A crane's column is a steel tube, 165.1 mm outside, standing on a round flange 380 mm across. Four of these parts, at 90 degrees to each other, brace the tube against the flange's upper face. The column is tilted by up to 1.4 kN m from any side. A weld runs all round the foot of the tube and must not be interrupted. Eight M16 bolts with 24 mm heads sit on a 290 mm circle, the nearest 22.5 degrees to either side of each brace. The crane works indoors, and 160 braces are needed a year.

The brace has to stiffen a corner without touching the weld in it. I cut it by laser from 9.53 mm S235 plate, which welds readily to tube and flange, and tumble off the sharp edges.

It reaches 88 mm out along the flange and 138 mm up the tube. The inner corner is cut off from 32 mm out to 58 mm up, so the round weld passes freely. That leaves 56 mm to weld on the flange and 80 mm on the tube.

If one opposite pair took the whole 1.4 kN m, their flange welds, centred 285 mm apart, would carry 4.9 kN each. Over 56 × 9.53 mm that is about 9 MPa. Both tips end in a 6 mm land, because a knife edge would burn away in welding. The plate is thin enough to stand between the bolts with room for a spanner.

The part in CadQuery (millimetres):

```python
"""Column gusset."""

import cadquery as cq

T10 = 9.53
GUSSET, GUSSET_WINDOW = (88, 138), (32, 58)

(width, height), (window_width, window_height), land = GUSSET, GUSSET_WINDOW, 6

result = (
    cq.Workplane("XY")
    .polyline(
        [
            (window_width, 0),
            (width, 0),
            (width, land),
            (land, height),
            (0, height),
            (0, window_height),
        ]
    )
    .close()
    .extrude(T10 / 2, both=True)
)
```
